While the first nut of a server heatsink is tightened, the far corners try to lift. This part hooks its corner to a loop on the socket. Datum: stud axis at the steel base's top; x towards the base's near end, y outward, z up.

1. It pivots along x at y = -8.5, z = 0.7, in a 1.7 mm groove between a plastic holder and the steel.
2. The holder stops it at 18 degrees outward, unlocked, and 42, locked, with ridges between, up to x = ±7, to be sprung over.
3. The steel is notched from x = 1.2 to 4.6.
4. Locked, it sits under the loop at x = 5.25 to 6.75, y = -6.7, z = -5.9, and is pulled down with 55 N. The loop takes 1.6 mm at most.
5. Locked, it clears a 6.35 mm driver bit on the stud axis; unlocked, it bars it.
6. Fins hang overhead from z = 27.8.

Needed: 40,000 a year.

Hook, pivot, spring and driver guard can all be one bent wire. I use 1.4 mm stainless spring wire, grade 301, formed on a CNC bender and stress relieved.

The bail is 26 mm long. Locked, it leans 42 degrees outward and its crossbar stands 8.9 mm beyond the stud axis, clear of the bit. At 18 degrees it stands right over the nut, with its top at z = 26.1. Its arms, at x = ±7.05, spring apart over the ridges.

Only one crank runs on into a leg, at x = 2.3. The leg is 7.5 mm long and leans 14 degrees outward, so the loop's pull turns the bail towards its locked stop. The foot runs out to x = 8.75.

At the loop's far limit the leg sees 55 x 4.45 / 0.27 = 910 MPa, and the inside of the bends more, close to yield. The inside radius there is 1.05 mm, so first articles are checked for cracks.

CAD program (CadQuery, mm):

```python
"""Anti-tilt wire."""

from math import cos, radians, sin, sqrt
import cadquery as cq

BASE_L = 113
STUD_X = 97.5 / 2
WIRE_D, WIRE_BEND, BAIL_R = 1.4, 1.75, 4.5
EDGE_X = BASE_L / 2 - STUD_X
BAIL_X = EDGE_X - WIRE_D / 2
BAIL_L = 26
LEAN = 42
FOOT_X = EDGE_X + 1  # the foot's tip stands out under the base
LEG_X, LEG_L, LEG_LEAN, STUB_X = 2.3, 7.5, 14, -1  # a pull on the leaning leg draws the bail onto its locked stop


def both_sides(half):
    return half + [(-x, *rest) for x, *rest in half[::-1]]


def wire_corners(hand):
    """Foot, leg, crank, bail and stub, locked, from the middle of the pivot. The leg is on the +x side if hand is 1."""
    top = (BAIL_L * sin(radians(LEAN)), BAIL_L * cos(radians(LEAN)))
    foot = (LEG_L * sin(radians(LEG_LEAN)), -LEG_L * cos(radians(LEG_LEAN)))
    corners = [(FOOT_X, *foot), (LEG_X, *foot), (LEG_X, 0, 0), *both_sides([(BAIL_X, 0, 0), (BAIL_X, *top)]), (STUB_X, 0, 0)]
    return [(hand * x, y, z) for x, y, z in corners], [WIRE_BEND] * 3 + [BAIL_R] * 2 + [WIRE_BEND]


def bent_path(corners, radii):
    """Straight runs joined by arcs; every bend is a right angle."""
    points = [cq.Vector(*corner) for corner in corners]
    edges, start = [], points[0]
    for before, corner, after, radius in zip(points, points[1:], points[2:], radii):
        back = (before - corner).normalized() * radius
        ahead = (after - corner).normalized() * radius
        middle = corner + (back + ahead) * (1 - 1 / sqrt(2))
        edges.append(cq.Edge.makeLine(start, corner + back))
        edges.append(cq.Edge.makeThreePointArc(corner + back, middle, corner + ahead))
        start = corner + ahead
    edges.append(cq.Edge.makeLine(start, points[-1]))
    return cq.Wire.assembleEdges(edges)


hand = 1

corners, radii = wire_corners(hand)
wire = (
    cq.Workplane(cq.Plane(origin=corners[0], xDir=(0, 1, 0), normal=(-hand, 0, 0)))
    .circle(WIRE_D / 2)
    .sweep(bent_path(corners, radii))
)

result = wire
```
